Please design the plug-in contact that links a 32 A circuit board to a fixed terminal. Datum: the board's underside, with distances measured away from it. The board is 2 mm thick and has two plated holes of 3 mm, 5.5 mm apart. The terminal's two spring leaves cover the zone from 18.5 to 30.5 mm. They stand 0.43 mm apart when free, and each may open by 0.53 mm. An insulating floor lies at 32.5 mm. On the way the part passes through a silicone seal (1 to 4 mm), a 2 × 8.5 mm slot in the housing's wall (4 to 6.5 mm) and a 2.8 mm wide slot above the leaves. It slides sideways between the leaves, along the line of the two holes, a few times in its life. It works in a charger at up to 50 °C ambient, 500,000 pieces a year.

The leaves settle the thickness: 0.43 mm free gap plus twice 0.53 mm gives 1.5 mm. At 8 mm wide the section is 12 mm², so 32 A runs at 2.7 A/mm². Pure copper keeps the loss low, and silver plating keeps the sliding faces clean.

The blade reaches 31 mm from the board. It covers the whole width of the leaves and stays 1.5 mm off the insulating floor.

Two legs of 2.5 × 1.5 mm fit the 3 mm holes; their diagonal is 2.9 mm. The edge between them rests on the board and sets the height. At the leg's faces the rim of the hole is only 0.05 mm away, so a plain 0.75 mm radius at the root would catch it and hold the blade 0.5 mm off the board, which would leave 1 mm to the floor. Each leg therefore has a notch beside it, 1 mm wide and 0.5 mm deep with 0.25 mm corners; the 1 mm of edge left between the notches sits flat. The notches end 0.5 mm short of the seal. The legs total only 7.5 mm², or 4.3 A/mm². I accept that because the narrow part is short and soldered into board copper.

The shape is flat, so one stroke blanks it from strip. The tip's corners are rounded by 2 mm to find the slot.

The part in OpenSCAD (millimetres):

```openscad
// Blade. Its two legs pass through the power board, whose underside lies at y = 0.

$fn = 96;

BLADE_W = 8;
BLADE_T = 1.5;
BLADE_L = 31;
LEG_W = 2.5;
LEG_L = 3.5;

TIP_R = 2;
EDGE_R = BLADE_T / 2;
NOTCH_W = 1;
NOTCH_DEPTH = 0.5;
NOTCH_R = 0.25;
eps = 0.01;

module outline() {
    difference() {
        hull() {
            translate([-BLADE_W / 2, 0])
                square([BLADE_W, LEG_L]);
            for (x = [-1, 1])
                translate([x * (BLADE_W / 2 - TIP_R), -BLADE_L + TIP_R])
                    circle(r = TIP_R);
        }
        // gap between the legs
        translate([-BLADE_W / 2 + LEG_W, 0])
            square([BLADE_W - 2 * LEG_W, LEG_L + eps]);
    }
}

module flat() {
    // inner corners of the notches
    offset(r = -NOTCH_R) offset(delta = NOTCH_R)
        difference() {
            // outer corners at the ends of the legs
            offset(r = EDGE_R) offset(delta = -EDGE_R)
                outline();
            // notches beside the legs clear the rims of the holes, so that the edge between them seats
            for (x = [-1, 1])
                translate([x * (BLADE_W / 2 - LEG_W - NOTCH_W / 2), 0])
                    square([NOTCH_W, 2 * NOTCH_DEPTH], center = true);
        }
}

module blade() {
    linear_extrude(height = BLADE_T, center = true)
        flat();
}

blade();
```
